- Drives a double-acting air gripper: 16 mm bore, 12.7 mm stroke, up to 0.6 MPa and 121 N. A knock on a finger can pull the rod forward with 263 N.
- Datum: rear face, z forward.
- Stops: 32.5 mm apart. The piston meets the rear one with its own face and the front one through a urethane washer 6 x 11 x 1.5 that it carries.
- Rod: 6 mm, from the front, its end at z 11.3, with an M3 thread for an M3 x 10 cap screw from behind.
- Bought rings to carry: split wear ring 16 x 13 x 2.8; double-acting seal 16 x 11 x 1.8; O-ring 5.5 x 1.5 on the rod; magnet 15 x 11 x 4.
- At the front stop a 1.5 mm air hole in the bore wall, centred at z 14.8, must stay open.
- Yearly number: 1,000. Filtered air, 60 cycles a minute.

The stops fix the length: 32.5 - 12.7 - 1.5 = 18.3 mm. Only the rear 10 mm is full width, 15.7 mm, with the wear ring and seal in its grooves. The metal stays 0.15 mm off the bore.

The front is a 10.8 mm nose. The magnet slips round it and ends at z 14, just short of the air hole, which opens into free space at the front stop. The washer is glued to the nose's end.

The rod sits 7 mm deep in a 6 mm socket, with the O-ring in an inner groove 8.3 mm across, so air can't leak past the bolt. The bolt head is sunk in a counterbore 7 mm deep and clears the rear stop. A 4.3 mm floor between bolt head and rod takes the clamping.

6061-T6 keeps the moving mass low. Outside, grooves and socket are turned in one chucking, so that they run true, and the piece is anodised.

CAD program (CadQuery, mm):

```python
"""Piston."""

import cadquery as cq

LEAD_IN = 0.3  # chamfer on bores and shaft ends
BORE_D = 16
BORE_END = 44
RING_Z = 1.5
SCREW_HOLE_D = 3.4
SCREW_BORE_D = 6
ROD_D = 6
PISTON_D, PISTON_BODY_L, NOSE_D = 15.7, 10, 10.8
WEAR_Z, WEAR_GROOVE_D, WEAR_GROOVE_W = 1.5, 13, 3
SEAL_Z, SEAL_GROOVE_D, SEAL_GROOVE_W = 6, 11, 2.15
SOCKET_DEPTH, SOCKET_GROOVE_FROM, SOCKET_GROOVE_D, SOCKET_GROOVE_W = 7, 2.5, 8.3, 2  # holds the rod's end
BOLT_SINK = 7
CAP_L = 6.5
CAP_NOSE_L = 1
RING_T = 1
BUMPER_T = 1.5
CLOSED = -6.8
OPEN = 5.9
CAP_Z = RING_Z + RING_T
REAR_BUMPER_Z = CAP_Z + CAP_L + CAP_NOSE_L
PISTON_L = round(BORE_END - REAR_BUMPER_Z - 2 * BUMPER_T - (OPEN - CLOSED), 3)

piston = cq.Workplane("XY").circle(PISTON_D / 2).extrude(PISTON_BODY_L).edges("%CIRCLE").chamfer(LEAD_IN)

# The magnet is glued round the nose, and the bumper on its end
piston = (
    piston.faces(">Z")
    .workplane()
    .circle(NOSE_D / 2)
    .extrude(PISTON_L - PISTON_BODY_L)
    .faces(">Z")
    .edges()
    .chamfer(LEAD_IN)
)

# Grooves for the wear ring and the seal
for z, d, w in ((WEAR_Z, WEAR_GROOVE_D, WEAR_GROOVE_W), (SEAL_Z, SEAL_GROOVE_D, SEAL_GROOVE_W)):
    piston = piston.cut(cq.Workplane("XY").workplane(offset=z).circle(BORE_D / 2).circle(d / 2).extrude(w))

# Socket for the rod, with its O-ring groove
piston = piston.faces(">Z").workplane().cskHole(ROD_D, ROD_D + 2 * LEAD_IN, 90, depth=SOCKET_DEPTH)
piston = piston.cut(
    cq.Workplane("XY")
    .workplane(offset=PISTON_L - SOCKET_GROOVE_FROM - SOCKET_GROOVE_W)
    .circle(SOCKET_GROOVE_D / 2)
    .extrude(SOCKET_GROOVE_W)
)

# Bolt hole
piston = (
    piston.faces("<Z")
    .workplane()
    .cskHole(SCREW_BORE_D, SCREW_BORE_D + 2 * LEAD_IN, 90, depth=BOLT_SINK)
    .faces("<Z")
    .workplane()
    .hole(SCREW_HOLE_D)
)

result = piston
```
